- A wear ring round the collar at a pool cleaner's hose end. It should meet walls and steps before the collar does.
- Seat on the collar: 52 across and 17 long, measured from a shoulder at its lower end.
- Above the seat is a rim 53 across and 2.5 high, tapered to 51.4 at its top. The band goes on over it from above, once, in a hand press.
- The skirt below the shoulder is up to 56 across; that is the surface to protect.
- A hand may push sideways on it with 100 N.
- It must not come off in use.
- Sun, chlorine, rubbing on tile and concrete. 30,000 a year.

To protect a skirt of 56, the band stands slightly proud, at 57 across its lower edge. It is about 2.2 thick, but only the outer (57 - 56) / 2 = 0.5 is there to be worn away: once the band is down to 56 across, a wall that lies along it rubs the skirt too, and the band is worn out.

It snaps on without glue or screws. The bore is 52.2, so passing the 53 rim stretches it by 0.8 / 52.2 = 1.5%. Polypropylene takes that without cracking, and the rim then holds the band in. A 0.5 chamfer at the lower end starts it over the rim.

The length is 16.8, 0.2 less than the seat, so it always drops home. The upper outer edge is rounded by 1 where fingers and pool steps meet it.

It is injection moulded with a little draft inside and out. The parting lies at the lower edge, against the shoulder.

The part in CadQuery (millimetres):

```python
"""Collar band. The wear ring that meets walls and steps before the collar does. A press snaps it on, once."""

from math import radians, tan
import cadquery as cq

RIB_DRAFT = 0.7
FIT = 0.1
LEAD = 0.5
BAND_U, BAND_END, BAND_D, BAND_SEAT_D = 395, 412, 57, 52


def lean(depth, angle):
    return depth * tan(radians(angle))


length, bore, outside = BAND_END - BAND_U - 2 * FIT, BAND_SEAT_D / 2 + FIT, BAND_D / 2
draft = lean(length, RIB_DRAFT)
band = (
    cq.Workplane("XZ")
    .polyline([(bore + draft + LEAD, 0), (outside, 0), (outside - draft, length), (bore, length), (bore + draft, 1)])
    .close()
    .revolve(360, (0, 0, 0), (0, 1, 0))
    .faces(">Z")
    .edges(cq.selectors.RadiusNthSelector(-1))
    .fillet(1)
)

result = band
```
